- Joins the front and rear cross beams along one side of a 3.8 t field robot's chassis.
- Datum: middle of the rail's length, at its underside.
- The beams' facing sides are 2,900 mm apart; their undersides are level with the datum. Their long edges are rounded to 12 mm.
- A second rail, 80 mm wide, lies along the top from 80 to 160 mm up and is joined to this one.
- Worst bending, from body weight and a brake stop together: 7 kN m in the vertical plane. Assume that this rail carries it alone.
- A 17 mm motor lead runs along the inboard face. Its clips each need an M6 screw 30 mm above the datum, at most 600 mm apart.
- Outdoors, in mud and spray.
- 40 a year.

The second rail leaves 80 mm of height, so I take an 80 × 80 mm box section and saw it square to 2,900 mm. It butts against both beams and is welded there. Only its bottom wall meets the beams' rounded edges, which leave a groove 1.6 mm wide at the wall's inside and 12 mm at its outside. The weld must fill this groove flush, because the bottom wall carries much of the bending.

The wall follows from the bending. With 6 mm the section modulus is about 37 cm³, and 7 kN m gives 190 MPa against S355's 355 MPa. A 3 mm wall has about 22 cm³ and would reach some 320 MPa, too close for a welded frame that is shaken all day.

The thicker wall also takes threads directly. M6 gets six turns in it, so the clips need no nuts inside a closed tube. Five holes are tapped in the inboard face, at the middle and 600 and 1,200 mm to each side, 10 mm below the rail's centre line. The rail is coated after welding.

CAD program (CadQuery, mm):

```python
"""Side rail. The origin is at mid-length on the centre line, 40 mm above the brief's datum; +X is inboard."""

import cadquery as cq

WHEELBASE = 3060
BEAM = 160
RAIL = 80
RAIL_WALL = 6
CLIP_SCREW = 20
RAIL_CLIPS = (-1200, -600, 0, 600, 1200)


def box_tube(section, w, h, wall, length):
    """Cold-formed hollow section, EN 10219, about its middle."""
    outside = cq.Sketch().rect(w, h).vertices().fillet(2 * wall).reset()
    inside = cq.Sketch().rect(w - 2 * wall, h - 2 * wall).vertices().fillet(wall).reset()
    bore = cq.Workplane(section).placeSketch(inside).extrude(length / 2, both=True)
    return cq.Workplane(section).placeSketch(outside).extrude(length / 2, both=True).cut(bore)


rail = (
    box_tube("ZX", RAIL, RAIL, RAIL_WALL, WHEELBASE - BEAM)
    .copyWorkplane(cq.Workplane("YZ", origin=(RAIL / 2, 0, 0)))
    .pushPoints([(y, -CLIP_SCREW / 2) for y in RAIL_CLIPS])
    .circle(6 / 2)
    .cutBlind(-RAIL_WALL)
)

result = rail
```
